Please design the mount that holds a gearmotor on a robot car's 2.5 mm chassis plate. The same part should serve left and right; we use 1,000 a year.

Datum: plate top, directly below the middle of the motor's front face. The axle is 11 mm up. The motor is 16 mm across and extends inboard. Its face has a 6 mm collar and two M2 threads, 5.5 mm either side of the axle at axle height.

The plate has holes for M2.5 screws, entered from below, at 3.6, 14.8 and 26 mm inboard and 9.4 mm to each side.

An encoder board, 8 x 12.7 mm, faces the wheel from the front side. Its M2 hole is 11.8 mm from the axle line and 14.4 mm up; three wire joints lie 7.8 mm below the hole. The wheel starts 6.8 mm outboard.

Worst load: 50 N down on the motor, 6 mm inboard, and 50 N up at the wheel, 11.8 mm outboard.

The two loads form a couple of 50 x 17.8 = 890 N mm, which bends the upright. An L of 1.5 mm S355 sheet, 14 mm wide at its bend, sees 170 MPa, about half of yield. Laser cutting and one bend need no dedicated tool.

The foot runs inboard under the motor. Its six holes are tapped M2.5, so no nuts have to fit there. At 9.4 mm to the side, the screw tips pass beside the 16 mm gearhead.

A 6.3 mm hole centres the motor's collar, with a 2.4 mm screw hole on each side. Wings reach 16.3 mm from the middle to carry the encoder board. A 5.4 x 4.2 mm window behind the board clears its joints and lets the wires through.

Both wings are alike, so a half turn makes a left bracket a right one. Powder coat protects the steel.

The part in FreeCAD (millimetres):

```python
"""Motor bracket."""

import FreeCAD as App
import Part
from FreeCAD import Vector
from math import sqrt

CUT_CLEAR = {2: 2.4, 2.5: 2.9, 3: 3.4}  # ISO 273 medium, for hole patterns that the laser cuts
WHEEL_D = 41
AXLE_Z = WHEEL_D / 2
PLATE_TOP = 9.5
BRACKET_T, BEND_R, FACE_X = 1.5, 1.2, 41
BRACKET_AXIS = AXLE_Z - PLATE_TOP
FOOT_W, FOOT_LOBE_R, FOOT_SCREW_Y = 14, 2.4, 9.4
FOOT_SCREW_X, FOOT_SCREW_PITCH = 26.2, 11.2
FOOT_SCREWS = [(FOOT_SCREW_X + k * FOOT_SCREW_PITCH, side * FOOT_SCREW_Y) for k in (-1, 0, 1) for side in (1, -1)]  # M2.5, tapped in the sheet
FOOT_TOOTH = (8, 3.4, 11.6)  # the middle lobe: root, tip, reach
WING_Y, WING_LOW, WING_HIGH, WING_CHAMFER = 16.3, 4.2, 17, 1
HUMP = [(6.5, WING_HIGH), (2.7, 19.8)]
ENCODER_Y, ENCODER_SCREW_Z = 11.8, 14.4
WINDOW, WINDOW_Z = (5.4, 4.2), 7.8
MOUNT_SPAN = 11
COLLAR_D = 6


def both_sides(half):
    """The closed outline of which half is the side x >= 0."""
    return half + [(-x, y) for x, y in reversed(half) if x]


def polygon_face(points):
    """The face inside a closed outline."""
    return Part.Face(Part.makePolygon(points + points[:1]))


def foot_lobes(x):
    """The slot-shaped strip across the foot that carries a pair of screws."""
    r, y = FOOT_LOBE_R, FOOT_SCREW_Y
    outline = Part.Wire([
        Part.LineSegment(Vector(x + r, -y, 0), Vector(x + r, y, 0)).toShape(),
        Part.Arc(Vector(x + r, y, 0), Vector(x, y + r, 0), Vector(x - r, y, 0)).toShape(),
        Part.LineSegment(Vector(x - r, y, 0), Vector(x - r, -y, 0)).toShape(),
        Part.Arc(Vector(x - r, -y, 0), Vector(x, -y - r, 0), Vector(x + r, -y, 0)).toShape(),
    ])
    return Part.Face(outline).extrude(Vector(0, 0, BRACKET_T))


def motor_foot():
    """The motor bracket's foot up to its bend, x from the motor's face."""
    first, last = (FOOT_SCREW_X - FACE_X + k * FOOT_SCREW_PITCH for k in (-1, 1))
    root, tip, reach = FOOT_TOOTH
    foot = Part.makeBox(FOOT_LOBE_R - first - BEND_R, FOOT_W, BRACKET_T, Vector(first - FOOT_LOBE_R, -FOOT_W / 2, 0))
    half = [(tip / 2, reach), (root / 2, FOOT_W / 2), (root / 2, -FOOT_W / 2), (tip / 2, -reach)]
    tooth = polygon_face([Vector(FOOT_SCREW_X - FACE_X + x, y, 0) for x, y in both_sides(half)])
    return foot.multiFuse([foot_lobes(first), foot_lobes(last), tooth.extrude(Vector(0, 0, BRACKET_T))]).removeSplitter()


def motor_upright():
    """The motor bracket's upright above its bend, as (across, height)."""
    half = [(FOOT_W / 2, BEND_R + BRACKET_T), (FOOT_W / 2, WING_LOW), (WING_Y - WING_CHAMFER, WING_LOW), (WING_Y, WING_LOW + WING_CHAMFER),
            (WING_Y, WING_HIGH - WING_CHAMFER), (WING_Y - WING_CHAMFER, WING_HIGH), *HUMP]
    upright = polygon_face([Vector(0, y, z) for y, z in both_sides(half)]).extrude(Vector(BRACKET_T, 0, 0))
    along_x = Vector(1, 0, 0)
    cuts = [Part.makeCylinder(COLLAR_D / 2 + 0.15, BRACKET_T, Vector(0, 0, BRACKET_AXIS), along_x)]
    for side in (1, -1):
        for y, z in ((side * MOUNT_SPAN / 2, BRACKET_AXIS), (side * ENCODER_Y, ENCODER_SCREW_Z)):
            cuts.append(Part.makeCylinder(CUT_CLEAR[2] / 2, BRACKET_T, Vector(0, y, z), along_x))
        window = Part.makeBox(BRACKET_T, *WINDOW, Vector(0, side * ENCODER_Y - WINDOW[0] / 2, WINDOW_Z - WINDOW[1] / 2))
        corners = [e for e in window.Edges if abs(e.CenterOfMass.x - BRACKET_T / 2) < 1e-4]
        cuts.append(window.makeFillet(0.5, corners))
    return upright.cut(cuts)


def bend_section(centre, thickness, toward):
    """A quarter ring on the XZ plane, in the quadrant toward = (+-1, +-1) from its centre."""
    def at(r, x, z):
        return Vector(centre[0] + r * x * toward[0], 0, centre[1] + r * z * toward[1])

    inner, outer, diagonal = BEND_R, BEND_R + thickness, sqrt(0.5)
    return Part.Face(Part.Wire([
        Part.Arc(at(inner, 1, 0), at(inner, diagonal, diagonal), at(inner, 0, 1)).toShape(),
        Part.LineSegment(at(inner, 0, 1), at(outer, 0, 1)).toShape(),
        Part.Arc(at(outer, 0, 1), at(outer, diagonal, diagonal), at(outer, 1, 0)).toShape(),
        Part.LineSegment(at(outer, 1, 0), at(inner, 1, 0)).toShape(),
    ]))


bend = bend_section((-BEND_R, BEND_R + BRACKET_T), BRACKET_T, (1, -1))
bend = bend.translated(Vector(0, -FOOT_W / 2, 0)).extrude(Vector(0, FOOT_W, 0))
bracket = motor_foot().multiFuse([bend, motor_upright()]).removeSplitter()
bracket = bracket.cut([Part.makeCylinder(2.5 / 2, BRACKET_T, Vector(x - FACE_X, y, 0)) for x, y in FOOT_SCREWS])  # tapped M2.5

result = bracket
Part.show(result)
```
